A camera carriage, 40 mm long and 12.6 mm thick, slides on a dovetail rail and is clamped from its other side; this part holds it to the rail on the side that doesn't move. From the carriage's end face and the rail's front, the rail's flank begins 7.1 mm back and slopes at 30° to the rail's rear face, which lies 14.2 mm back against a wider arm. The undercut is 5 mm deep from the rail's side, which lies 0.2 mm inside the carriage's end face. The end face has M4 threads at ±13 mm and a 4 mm pin between them that stands out 5 mm, all 6.7 mm in front of the rail's front. The carried 44 N acts 80 mm in front of the rail and up to 162 mm to the side, giving 3.5 N m that tips the carriage off and 7.1 N m that twists it in the rail's plane. Use is dry and indoors, with 150 needed a year.

This jaw sets where the carriage runs, so it must sit rigidly. It is milled from aluminium 6061-T6 and anodised, as long as the carriage, since 40 mm of hook resists the twist best.

The hook reaches 4.5 mm into the undercut at the flank's 30° and ends 12.4 mm back, which leaves 1.8 mm to the arm. At its root it is 5.3 mm thick. On a flank at 30°, the twist puts about 7.1 / 0.04 / sin 30° = 360 N on one end. The tipping adds some 50 N. The clamp on the other side loads this hook too. Its M6 screw, turned by hand to 1.5 N m, pulls with about 1.5 / (0.2 × 0.006) = 1250 N, and its jaw's leverage puts 0.28 of that across the rail. This is 1250 × 0.28 / sin 30° = 700 N along 40 mm of flank, or 175 N on 10 mm. Even 600 N at the tip, 5.7 mm from the hook's root and on 10 mm of length, gives 600 × 5.7 / (10 × 5.3² / 6) = 73 MPa, well below the alloy's yield of 240 MPa.

Two M4 screws clamp the jaw's flat face to the carriage, and the pin takes the straight sliding load. It can't keep the jaw from turning about it, though: the twist and the tipping put 410 N on one end, 20 mm from the pin, which gives 410 × cos 30° × 0.02 = 7.1 N m. The screws' friction must hold that, so they are tightened to 2 N m. Each then pulls with about 2500 N, and at a friction of 0.15 the two hold 2 × 0.15 × 2500 × 0.013 = 9.8 N m. Their heads are sunk 4.2 mm into the 9.5 mm body. A small undercut at the hook's root gives the cutter's point room, so the flank bears cleanly.

The part in build123d (millimetres):

```python
"""Fixed jaw."""

import math
from collections import namedtuple
from build123d import *

RAIL_HALF = 41.3
RAIL_T = 14.2
DOVETAIL_H = 7
DOVETAIL_ANGLE = 30
FLANK = math.tan(math.radians(DOVETAIL_ANGLE))
CARRIAGE_H, CARRIAGE_T, CARRIAGE_HALF = 40, 12.6, 41.5
JAW_T = 9.5
JAW_HOOK = 12.4
JAW_R = 1.5
JAW_EDGE_R = 1
HOOK_REACH, HOOK_LAND, HOOK_TOOTH, HEEL = 4.7, 1.8, 10.2, 0.8  # only the first shapes this jaw; the other three are for a jaw with a relief
JAW_SCREW_Z, JAW_PINS = 6.7, 13
UP = (0, 0, 1)
DOWN = (0, 0, -1)
UNDER_Z = (Align.CENTER, Align.CENTER, Align.MAX)
PITCH = {2.5: 0.45, 3: 0.5, 4: 0.7, 5: 0.8, 6: 1, 8: 1.25}
CLEARANCE = {3: 3.4, 4: 4.5, 5: 5.5, 6: 6.6}
COUNTERBORE = {3: 6, 4: 8, 5: 9.5}
SLIP = 0.02
SINK = 2.24  # head of an ISO 10642 screw, in diameters
Holes = namedtuple("Holes", "kind d face at depth head pitch", defaults=(0, None))
FIXED_JAW_HOLES = [
    Holes("counterbore", 4, UP, [(s * JAW_PINS, -JAW_SCREW_Z, JAW_T) for s in (-1, 1)], JAW_T, 4.2),
    Holes("ream", 4 + SLIP, DOWN, [(0, -JAW_SCREW_Z, 0)], 5.5)]


def drill(*patterns):
    """Cuts hole patterns into the piece that is being built; threads are drawn at their major diameter."""
    for holes in patterns:
        with Locations(*[Plane(p, z_dir=holes.face) for p in holes.at]):
            d = CLEARANCE[holes.d] if holes.kind in ("clear", "sink", "counterbore") else holes.d
            Cylinder(d / 2, holes.depth, align=UNDER_Z, mode=Mode.SUBTRACT)
            if holes.kind == "tap":
                Cylinder((d - PITCH[d]) / 2, holes.depth + 2 * PITCH[d], align=UNDER_Z, mode=Mode.SUBTRACT)
            if holes.kind == "ream":
                Cylinder(round(d) / 2 - 0.1, holes.depth + 0.6, align=UNDER_Z, mode=Mode.SUBTRACT)
            if holes.kind == "sink":
                Cone(d / 2, SINK * holes.d / 2, (SINK * holes.d - d) / 2, align=UNDER_Z, mode=Mode.SUBTRACT)
            if holes.kind == "counterbore":
                Cylinder(COUNTERBORE[holes.d] / 2, holes.head, align=UNDER_Z, mode=Mode.SUBTRACT)


def slab(sketch, z0, z1, mode=Mode.ADD):
    """Extrudes a sketch between two heights."""
    extrude(Pos(0, 0, z0) * sketch, z1 - z0, dir=UP, mode=mode)


def outline(*corners):
    """A face through corners (x, y) or (x, y, radius)."""
    with BuildSketch() as face:
        Polygon(*[c[:2] for c in corners], align=None)
        for x, y, r in (c for c in corners if len(c) > 2 and c[2] > 0):
            fillet(face.vertices().sort_by_distance((x, y, 0))[0], r)
    return face.sketch


def rim_at(piece, z):
    """The outer edges of the largest face at height z."""
    faces = [f for f in piece.faces().filter_by(Axis.Z) if abs(f.center().Z - z) < 1e-4]
    return max(faces, key=lambda f: f.area).outer_wire().edges()


HOOK_ROOT = RAIL_T - DOVETAIL_H - (CARRIAGE_HALF - RAIL_HALF) * FLANK  # where the flank's plane meets the end of the carriage
relief = 0
holes = FIXED_JAW_HOLES

land = HOOK_LAND if relief else HOOK_REACH
heel = [(HEEL - CARRIAGE_T, 0), (HEEL - CARRIAGE_T, relief), (HOOK_ROOT - 3, relief)] if relief else [(HOOK_ROOT - 3, 0)]
root = [(HOOK_ROOT - 3, 1), (HOOK_ROOT, 1), (HOOK_ROOT, 0)]  # undercut for the point of the cutter
hook = [(HOOK_ROOT + land * FLANK, -land), *([(HOOK_TOOTH, -land), (HOOK_TOOTH, -HOOK_REACH)] if relief else []), (JAW_HOOK, -HOOK_REACH)]
with BuildPart() as piece:
    with BuildSketch(Plane.YZ):
        Polygon((-CARRIAGE_T, JAW_T), (-CARRIAGE_T, 0), *heel, *root, *hook, (JAW_HOOK, JAW_T), align=None)
    extrude(amount=CARRIAGE_H / 2, both=True)
    corners = [(s * CARRIAGE_H / 2, y, JAW_R) for s, y in ((-1, -CARRIAGE_T), (1, -CARRIAGE_T), (1, JAW_HOOK), (-1, JAW_HOOK))]
    slab(outline(*corners), -HOOK_REACH, JAW_T, Mode.INTERSECT)
    fillet(rim_at(piece, JAW_T), JAW_EDGE_R)
    drill(*holes)

result = piece.part
```
